Undressed, a doll robot's left shoulder shows its pivot from behind, and a skin-coloured cover should round it off without touching the arm. From the pivot's centre, the link under it has a back plate of 8.3 radius, a collar that begins 9.9 inboard, a pin head that ends 11.1 behind, and a flat pad 11.4 behind, with a pilot hole for a 1.6 mm screw 7 inboard and 4.5 up. The arm swings from hanging to 20 degrees above level and reaches 3.5 behind the centre, and a 3 mm thick spring follows it 7.3 behind, from a point 3 inboard and 7 down; there is no load but handling, and 20 are wanted a year.

The cover is a shallow dish, 11.3 mm in outer radius with a 1.6 mm wall. It clears the back plate by 1.4, and its floor rests on the pad, 0.3 behind the pin head. A single screw through the floor holds it.

Most of the shape comes from what moves. The rim is cut back to 4 mm behind the centre wherever the arm passes. The spring's coils reach 8.8 behind, so in its whole sweep the wall is removed as far as 9.2. Only the upper inboard part keeps its full depth. The inboard edge stops at 9.7, just short of the collar.

It carries nothing and is there to be seen, so I print it in flesh-coloured resin, which comes out smoother than powder-printed nylon. The rear edge is rounded by 3.5 mm to read as a shoulder.

The part in FreeCAD (millimetres):

```python
"""Left shoulder cap. A dish behind the shoulder, cut away where the arm and its spring swing."""

import math

import FreeCAD as App
import Part
from FreeCAD import Vector

SMALL_CLEAR = 1.9
SHOULDER_CAP_WALL = 1.6
SHOULDER_CAP_BACK = 13
X, Y, Z = Vector(1, 0, 0), Vector(0, 1, 0), Vector(0, 0, 1)


def both(half):
    return -half, half


def plate(axis, outline, span):
    """An outline of corners (u, v), extruded over a span of the x or y axis."""
    if axis == "x":
        points, way = [Vector(span[0], u, v) for u, v in outline], X
    else:
        points, way = [Vector(u, span[0], v) for u, v in outline], Y
    face = Part.Face(Part.makePolygon(points + points[:1]))
    return face.extrude(way * (span[1] - span[0]))


def block(x, y, z):
    """A block over three spans."""
    return Part.makeBox(x[1] - x[0], y[1] - y[0], z[1] - z[0], Vector(x[0], y[0], z[0]))


def hole(at, diameter, span):
    """A cylinder along y, at (x, z)."""
    return Part.makeCylinder(diameter / 2, span[1] - span[0], Vector(at[0], span[0], at[1]), Y)


def dish(inset):
    """A slab with a round end at +x, and its back edge rounded except at the -x end."""
    radius = 11.3 - inset
    back = SHOULDER_CAP_BACK - inset
    corner = radius - 0.1
    flat = radius - corner
    mid = flat + corner * math.sqrt(0.5)
    a, b = Vector(-16, 2, -radius), Vector(flat, 2, -radius)
    c, d = Vector(radius, 2, -flat), Vector(radius, 2, flat)
    e, f = Vector(flat, 2, radius), Vector(-16, 2, radius)
    outline = Part.Wire([
        Part.LineSegment(a, b).toShape(),
        Part.Arc(b, Vector(mid, 2, -mid), c).toShape(),
        Part.LineSegment(c, d).toShape(),
        Part.Arc(d, Vector(mid, 2, mid), e).toShape(),
        Part.LineSegment(e, f).toShape(),
        Part.LineSegment(f, a).toShape(),
    ])
    slab = Part.Face(outline).extrude(Y * (back - 2))
    rim = [edge for edge in slab.Edges
           if all(abs(v.Y - back) < 1e-5 for v in edge.Vertexes) and edge.CenterOfMass.x > -15]
    return slab.makeFillet(3.5 - inset, rim)


SHOULDER_CAP_SCREW = (-7, 4.5)

part = dish(0).cut(dish(SHOULDER_CAP_WALL))
part = part.cut(block((-17, -9.7), (0, 14), both(12))).removeSplitter()
end = [edge for edge in part.Edges
       if all(abs(v.X + 9.7) < 1e-5 for v in edge.Vertexes) and edge.CenterOfMass.y > 3]
part = part.makeFillet(0.6, end)

part = part.cut(plate("y", [(-6, -12), (-6, 0), (0, 12), (13, 12), (13, -12)], (0, 4)))

swing = plate("x", [(0, -12), (9.2, -12), (9.2, 2), (4, 7), (0, 7)], (-6, 13))
swing = swing.makeFillet(2, [edge for edge in swing.Edges
                             if all(abs(v.Y - 9.2) < 1e-5 and abs(v.Z - 2) < 1e-5 for v in edge.Vertexes)])
part = part.cut(swing)

part = part.cut(block((-17, -5), (0, 9.2), (-12, 0)))
part = part.cut(hole(SHOULDER_CAP_SCREW, SMALL_CLEAR, (10, SHOULDER_CAP_BACK)))

result = part.removeSplitter()
Part.show(result)
```
